- One sheet of a 60 mm long stator stack, with twelve teeth that each carry one coil.
- Datum: bore axis, with a tooth at 0°.
- Inside: an eight-pole rotor of 29 mm at 3,000 rpm, so the field changes at 200 Hz. It needs 0.5 mm of air all round.
- Outside: aluminium housing, bore 54 H7. It must grip the stack when cold, and loses 0.05 mm of fit when warm; the stack is also bonded in. A 2.02 mm pin stands 0.7 mm into the bore at 180°.
- Coils: 41 turns of 0.5 mm wire a tooth, over 0.2 mm liners, laid by a 1.3 mm needle that travels in the slot's mouth.
- End insulators: pegs of 1.4 mm, 25.3 mm from the axis, at 30°, 150° and 270°.
- Torque: 3.82 N m on the stack.
- 2.4 million sheets a year.

At 2.4 million sheets a year a progressive die is the only sensible tool. It runs M400-50A strip, 0.5 mm thick, precoated with bonding varnish, so 120 sheets bake into one stack without welds that would short them.

The outside is 54.08 mm, for a shrink fit. The bore is 30 mm, for the 0.5 mm gap. Teeth are 3.8 mm wide. The ring behind the slots is 2.3 mm at its thinnest, more than half a tooth, because each tooth's field splits two ways there. A slot mouth of 2.2 mm passes the 1.3 mm needle, and the shoes beside it hold the liners' lips.

Peg holes of 1.7 mm and the 2.1 mm wide pin notch all lie behind teeth, where the ring has the most steel to spare.

The part in CadQuery (millimetres):

```python
"""Stator lamination."""

import math
import cadquery as cq

DOWEL_CLEAR = 2.1
STATOR_BORE = 54
STATOR_PIN_IN = 0.7
TEETH = 12
SHEET = 0.5
SHRINK_FIT, STATOR_ID = 0.08, 30  # at 110 C the housing takes 0.05 of the fit away
TOOTH_W, SLOT_MOUTH, MOUTH_END, FLANK_FROM, SLOT_FLOOR = 3.8, 2.2, 15.7, 16.1, 23.9
PEG_R = 25.3
PEG_HOLE = 1.7
PEG_ANGLES = (30, 150, 270)


def spun(point, degrees):
    """The point turned about z; what follows x and y stays."""
    c, s = math.cos(math.radians(degrees)), math.sin(math.radians(degrees))
    return (point[0] * c - point[1] * s, point[0] * s + point[1] * c, *point[2:])


def both_sides(corners):
    """Corners above the x axis, from +x to -x, and their mirror images."""
    return corners + [(x, -y, *rest) for x, y, *rest in reversed(corners) if y]


def prism(corners):
    """A sheet-thick body through corners (x, y) or (x, y, radius)."""
    body = cq.Workplane("XY").polyline([c[:2] for c in corners]).close().extrude(SHEET)
    for radius in sorted({c[2] for c in corners if c[2:]}):
        spots = [c[:2] for c in corners if c[2:] == (radius,)]
        body = (
            body.edges("|Z")
            .filter(lambda e: any(math.dist((e.Center().x, e.Center().y), s) < 1e-4 for s in spots))
            .fillet(radius)
        )
    return body


HALF_PITCH = 180 / TEETH
SLOT_DEEPEST = SLOT_FLOOR / math.cos(math.radians(HALF_PITCH))


def slot_corners():
    """One slot, about the x axis; its mouth reaches into the bore."""
    flank = [spun(c, HALF_PITCH) for c in ((SLOT_FLOOR, -TOOTH_W / 2, 0.5), (FLANK_FROM, -TOOTH_W / 2, 0.3))]
    return both_sides([(SLOT_DEEPEST, 0, 0.5), *flank, (MOUTH_END, SLOT_MOUTH / 2, 0.3), (STATOR_ID / 2 - 1, SLOT_MOUTH / 2)])


def notch_corners():
    """The notch that rides over the stator pin; it lies behind a tooth, where the yoke is thickest."""
    floor = STATOR_BORE / 2 - STATOR_PIN_IN - 0.1
    return both_sides([(-floor, DOWEL_CLEAR / 2, 0.25), (-floor - 1.5, DOWEL_CLEAR / 2)])


slot, notch = prism(slot_corners()), prism(notch_corners())
lamination = (
    cq.Workplane("XY")
    .circle((STATOR_BORE + SHRINK_FIT) / 2)
    .circle(STATOR_ID / 2)
    .pushPoints([spun((PEG_R, 0), a) for a in PEG_ANGLES])
    .circle(PEG_HOLE / 2)
    .extrude(SHEET)
    .cut(notch)
)
for i in range(TEETH):
    lamination = lamination.cut(slot.rotate((0, 0, 0), (0, 0, 1), (2 * i + 1) * HALF_PITCH))

result = lamination
```
